A table clamp is tightened from above by a finger knob fixed to its bolt. Design the knob.

The bolt is a standard M6 hexagon bolt: head 10 mm across flats and 4 mm high. Put z = 0 at the clamp's seat, a raised pad 18 mm across; the housing round it lies 1 mm lower at the closest, within the 32.5 mm that the knob may cover. A loose washer, 12 mm across and 1.6 mm thick, lies on the seat, and the knob bears on it. The underside of the bolt's head is at z = 7.5. Fingers apply 0.8 N m, which pulls the bolt down with 450 N, and that force has to pass through the knob to the washer. Moving parts sweep overhead, so stay below z = 30.

The knob is in full view, its top should be closed, and 100,000 are wanted a year.

Torque and thrust both pass from a steel head into plastic. I mould the knob in ABS round the bolt's head. The hexagon keys it against turning, and no joint shows on top.

Below the head, a solid boss 11 mm across reaches down to the washer. The head presses on it with 450 N over 58 mm², about 7.7 MPa, which ABS carries. The boss thickens to about 15 mm round the head, for a wall of some 1.6 mm at the hexagon's corners.

The knob is 32.5 mm across at the foot. With finger and thumb on opposite sides, 0.8 N m takes about 25 N from each. Eighteen flutes give hold, and they stop above a plain rim 1.5 mm high. The side narrows upward to a closed top at 13.5 mm, less than half the height allowed. Between boss and skirt the knob is hollow from below, so the outer wall stays thin and cools evenly.

The model, in CadQuery:

```python
"""Knob."""

import math
import cadquery as cq

ROD = 6  # the clamp bolt's diameter
KNOB_Z = 49
KNOB_D = 32.5
KNOB_TOP_D = 25
KNOB_H = 13.5
KNOB_RIM = 1.5
KNOB_FLUTES = 18
BOLT_Z = 56.5
BOLT_L = 55
WASHER_T = 1.6


def make_bolt():
    shank = cq.Workplane("XY").circle(ROD / 2).extrude(-BOLT_L)
    return cq.Workplane("XY").polygon(6, 2 * 5 / math.cos(math.pi / 6)).extrude(4).union(shank)


side_h, foot_r, shoulder_r = KNOB_H - 1.5, KNOB_D / 2, KNOB_TOP_D / 2 + 1
lean, head_z = math.degrees(math.atan((foot_r - shoulder_r) / side_h)), BOLT_Z - KNOB_Z
rim, top, under = KNOB_TOP_D / 2, KNOB_H - 0.3, KNOB_H - 2.5
half = [
    (0, WASHER_T), (5.5, WASHER_T), (5.7, head_z - 3), (7.3, head_z - 1.5), (7.5, under), (shoulder_r - 2.2, under),
    (foot_r - 2.3, 0), (foot_r, 0), (shoulder_r, side_h), (rim + 0.1, side_h),
    (rim, KNOB_H), (rim - 1, KNOB_H), (rim - 1.3, top), (6, top), (5.7, KNOB_H), (5.2, KNOB_H), (4.9, top), (0, top),
]
knob = cq.Workplane("XZ").polyline(half).close().revolve(360, (0, 0, 0), (0, 1, 0))

flute = (
    cq.Workplane("XY", origin=(3.9, 0, KNOB_RIM))
    .circle(4.5)
    .extrude(KNOB_H)
    .rotate((0, 0, 0), (0, 1, 0), -lean)
    .translate((foot_r, 0, 0))
)
for i in range(KNOB_FLUTES):
    knob = knob.cut(flute.rotate((0, 0, 0), (0, 0, 1), i * 360 / KNOB_FLUTES))

knob = knob.cut(make_bolt().translate((0, 0, head_z)))

result = knob
```
